- Cools an 8 W LED in a quadcopter's lamp; one design serves a forward and a downward lamp.
- Datum: centre of the LED's seat; y toward the end where fan air arrives (mm).
- LED disc: 20 diameter, M2 screws at y ±8; two leads pass back through the sink at x ±8, in bushes needing 2.2 holes.
- Lamp screws: M2 at x ±12, y 8 and −9.6, entering 3.4 from the LED's side.
- A thermistor 2.7 wide and 4 x 4 must sit close behind the LED.
- Room: 29.8 wide, 15.8 deep behind the seat, y −12.1 to 12.3. In the forward lamp the hull slopes in at the lower corners: at x ±14.6 it starts at y −11.1.
- Air: a share of about 1.4 l/s, up to 30 °C outside; the sink should stay under 75 °C.
- 600 a year.

Fan air runs along y, so the fins do too. Eight fins, 1.2 mm thick and 12 mm high, stand at 4 mm pitch on a base of 3.5 mm. The block is 29.2 x 24 mm and 15.5 mm deep, just inside the room.

The pitch also places the holes. Gaps fall at x 0, ±4, ±8 and ±12, so every screw and lead passes the base between two fins and none cuts a fin. The 2.8 mm gap takes the thermistor at its root, right behind the LED, and lets in a 2.5 mm cutter.

I mill it from 6061-T6, which conducts well and threads cleanly: outline and fins from one side, seat and holes from the other. At this volume that needs no die. The four corners are chamfered 1.1 mm to clear the sloping hull. At the inlet end the fin tips are stepped back 2.5 mm over 5.5 mm, so air can spread across the gaps. The sink is estimated to run 40 K above the room, to be tested.

The part in CadQuery (millimetres):

```python
"""Heat sink."""

import cadquery as cq

SIDES = (1, -1)
LED_HOLES = 16
FINS, FIN_T, FIN_PITCH, FIN_H, SINK_T, SINK_L = 8, 1.2, 4, 12, 3.5, 24
SINK_W = (FINS - 1) * FIN_PITCH + FIN_T
SINK_STEP = (5.5, 2.5)                        # length and depth, off the fins' tips where the air comes in
SINK_HOLES, SINK_CORNER = [(s * 12, y) for s in SIDES for y in (8, -9.6)], 1.1
LED_SCREWS = [(0, s * LED_HOLES / 2) for s in SIDES]
LED_WIRES, LED_WIRE_HOLE = [(s * 2 * FIN_PITCH, 0) for s in SIDES], 2.2


def make_heat_sink():
    """The LED lies on z = 0; the fins point down."""
    fins = (
        cq.Workplane("XY", origin=(0, 0, -SINK_T))
        .rarray(FIN_PITCH, 1, FINS, 1)
        .rect(FIN_T, SINK_L)
        .extrude(-FIN_H)
    )
    step = (
        cq.Workplane("XY", origin=(0, SINK_L / 2 - SINK_STEP[0] / 2, -SINK_T - FIN_H))
        .rect(SINK_W, SINK_STEP[0])
        .extrude(SINK_STEP[1])
    )
    return (
        cq.Workplane("XY")
        .rect(SINK_W, SINK_L)
        .extrude(-SINK_T)
        .union(fins)
        .edges("|Z")
        .edges("<X or >X")
        .chamfer(SINK_CORNER)
        .cut(step)
        .faces(">Z")
        .workplane(origin=(0, 0, 0))
        .pushPoints(SINK_HOLES + LED_SCREWS)
        .hole(2, SINK_T)
        .faces(">Z")
        .workplane(origin=(0, 0, 0))
        .pushPoints(LED_WIRES)
        .hole(LED_WIRE_HOLE, SINK_T)
    )


result = make_heat_sink()
```
